Five insulated leads leave a motor's winding space through a round window in the aluminium frame and must not chafe on its edge. We need 6,000 edge protectors a year.

Datum: the frame's flat outer face, on the window's axis.

- Window: 20 mm diameter, plain drilled.
- The inside of the frame is a bore of 56 mm radius whose axis lies 61 mm below the datum, so the wall is 5.0 mm thick along the motor and 5.9 mm across it.
- Leads: three of 2.6 mm and two of 1.2 mm, drawn through after fitting.
- Outside, a bare earthing pad begins 12.4 mm from the window's axis and must stay uncovered.
- Inside, the fixed outside of a brake lies 12 mm below the datum.
- It is pushed in from outside by hand and must stay put while leads are pulled.
- Air at about 90 °C, some oil mist.

The part has to snap into a plain hole and stay there, which calls for rubber. Nitrile suits the oil mist and the heat, and a hot-pressed moulding gives flange and bead in one piece.

The body is 20.3 mm across, so it sits in the 20 mm window with 0.15 mm squeeze all round. A flange of 22.6 mm rests on the outer face. Its 11.3 mm radius keeps 1.1 mm from the earthing pad.

Below, a bead stands out 0.6 mm. It begins 6 mm under the flange, because the wall reaches 5.9 mm across the motor; a shorter grip would leave the bead inside the hole there. The bead tapers toward the tip, so it enters easily. Its square shoulder leads when the part is pulled out of the mould by its flange, but 0.6 mm is only 6% of the body's radius, and the rubber yields that much once the core is out of the bore.

The part ends 7.3 mm below the datum, 4.7 mm clear of the brake. The 17 mm bore passes all five leads, and its ends are rounded where they bend.

CAD program (FreeCAD, mm):

```python
"""Grommet."""

import math

import FreeCAD as App
import Part
from FreeCAD import Vector

WINDOW_D = 20


def half_section(*points):
    """A closed outline of (radius, z) points, to be revolved about z; a third number rounds that corner."""
    corners = [Vector(p[0], 0, p[1]) for p in points]
    ends = []
    for i, p in enumerate(points):
        corner = corners[i]
        if len(p) == 3:
            to_last = (corners[i - 1] - corner).normalize()
            to_next = (corners[(i + 1) % len(corners)] - corner).normalize()
            half_angle = to_last.getAngle(to_next) / 2
            setback = p[2] / math.tan(half_angle)
            middle = corner + (to_last + to_next).normalize() * (p[2] / math.sin(half_angle) - p[2])
            ends.append((corner + to_last * setback, middle, corner + to_next * setback))
        else:
            ends.append((corner,))
    edges = []
    for i, end in enumerate(ends):
        edges.append(Part.LineSegment(ends[i - 1][-1], end[0]).toShape())
        if len(end) == 3:
            edges.append(Part.Arc(*end).toShape())
    return Part.Face(Part.Wire(edges))


GROMMET_BORE, GROMMET_GRIP, GROMMET_L, GROMMET_BEAD, GROMMET_SQUEEZE = WINDOW_D - 3, 6, 7.3, 0.6, 0.15

r, flange = WINDOW_D / 2 + GROMMET_SQUEEZE, WINDOW_D / 2 + 1.3
section = half_section((GROMMET_BORE / 2, -GROMMET_L, 0.6), (r - 0.3, -GROMMET_L), (r + GROMMET_BEAD, -GROMMET_GRIP - 0.3), (r + GROMMET_BEAD, -GROMMET_GRIP), (r, -GROMMET_GRIP),
                       (r, 0), (flange, 0), (flange, 1.5, 0.7), (GROMMET_BORE / 2, 1.5, 1))
grommet = section.revolve(Vector(0, 0, 0), Vector(0, 0, 1), 360)

result = grommet
Part.show(result)
```
